A guide wheel rolls along pallets on an upright axle, and its height must be set by hand without tools. You design the piece at the end of the arm that holds this axle. Heights are from the floor, on the axle's axis.

The arm is a steel tube 40 mm square with its centre line at 280 mm; it can be cut to length. The axle is 19.9 mm in diameter and slides up by 50 mm. At its lowest setting a circlip on it rests at 300 mm, and a 25 mm shoulder on it stands at 160 mm, which must stop the upward travel. A star knob with an M8 x 20 stud clamps it from the side.

The pallet pushes the wheel with up to 160 N at 110 mm height. Dust is normal. 250 a year.

The circlip and the shoulder fix the ends: the top face is at 300 mm and the underside at 210 mm, where the shoulder arrives after 50 mm. That gives 90 mm of guide. The 160 N push, 100 mm below it, becomes 160 x 190 / 90 = 338 N at the lower edge and 178 N at the upper.

The bore is reamed to 20 mm. With 0.1 mm of play over 90 mm, the axle tilts by only about 0.2 mm at the wheel.

A sawn block of 50 mm square S235 bar suits the arm, because the square tube butts against a flat face and is welded round without a notch. The 15 mm left beside the bore holds the knob's M8 thread, nearly two diameters long. The knob sits 28 mm above the underside.

The model, in FreeCAD:

```python
"""Feeler boss. The origin is on the axle's axis at the underside, 210 mm above the floor."""

import FreeCAD as App
import Part
from FreeCAD import Vector

X = Vector(1, 0, 0)
Z = Vector(0, 0, 1)
BOSS_W = 50
BOSS_Z = 210
BOSS_H = 90
KNOB_Z = 238
FEELER_AXLE_D = 20


def bore(shape, spots, way, d, depth):
    """Cuts a round hole from each spot."""
    for at in spots:
        shape = shape.cut(Part.makeCylinder(d / 2, depth, Vector(*at), way))
    return shape


boss = Part.makeBox(BOSS_W, BOSS_W, BOSS_H, Vector(-BOSS_W / 2, -BOSS_W / 2, 0))
boss = bore(boss, [(0, 0, 0)], Z, FEELER_AXLE_D, BOSS_H)
boss = bore(boss, [(BOSS_W / 2, 0, KNOB_Z - BOSS_Z)], -X, 8, BOSS_W / 2)  # M8 for the knob

result = boss
Part.show(result)
```
